A shelf behind a square steel column carries an electrical cabinet, and two equal brackets join it to the column, left and right: 80 a year. Distances are behind the column's axis; heights are above the floor.

The column is 450 mm square, so its rear face is at 225 mm. Each side has four M8 threads, at 152 and 188 mm, 480 and 615 mm high. The shelf is a folded channel as wide as the column. It starts at 240 mm, its top is 520 mm high, and its skirts hang to 375 mm.

On one side a hatch cover ends at 120 mm, and it has to come off with the bracket in place. Bolt heads on the flange below reach 359 mm high. With the cabinet, and a fitter standing on the far end, each bracket carries 780 N at 910 mm. The shelf is taken off for transport.

The column's side and the shelf's skirt lie in one plane, so a flat plate can lap both: bolted to the column, welded to the skirt. It is laser cut from 9.5 mm S235, with no bends, and one shape serves both sides.

The front edge stands at 130 mm, 10 mm clear of the hatch cover. The lower edge is at 365 mm, above the flange's bolt heads and 10 mm below the skirt, which leaves a ledge for the weld. The plate laps the skirt by 140 mm, to 380 mm.

The load turns the bolts with 780 N × 740 mm = 577 N m. Spread over the four, that is about 2.1 kN each, easy for M8. The plate's rear end is 120 mm high and sees less than 20 MPa. The holes are 10 mm, so that the welded shelf still fits the threads. Across the column they give no play: plates welded flat to the skirts would stand 450 mm apart, just the column's width, and paint or the pull of a weld could keep the shelf off. So both plates are bolted to the column over 1 mm shims and welded to the skirts there, with the shelf centred between them. They then stand 452 mm apart. That leaves 1 mm between plate and skirt too, and the fillets' legs are 1 mm longer to bridge it. Whenever the shelf is bolted on, fill what paint and welds have left of the gap to the column with shims that fit it.

The model, in CadQuery:

```python
"""Shelf cheek, the bracket on either side: x is the distance behind the column's axis, y the height above the floor."""

import cadquery as cq

T10 = 9.53
CLEAR = {4: 4.5, 5: 5.5, 6: 6.6, 8: 9, 10: 11, 12: 13.5, 14: 16, 16: 17.5, 20: 22}  # ISO 273, medium series, except for M14
SHELF_CHEEK = [(130, 645), (130, 450), (215, 365), (380, 365), (380, 485), (250, 645)]  # distance behind the column's axis, height
SHELF_SCREWS = [(y, z) for y in (152, 188) for z in (480, 615)]  # the same two; in this line y is the distance and z the height

cheek = (
    cq.Workplane("XY")
    .polyline(SHELF_CHEEK)
    .close()
    .pushPoints(SHELF_SCREWS)
    .circle(CLEAR[8] / 2 + 0.5)
    .extrude(T10)  # it is welded on 1 mm clear of column and skirt, over shims
)

result = cheek
```
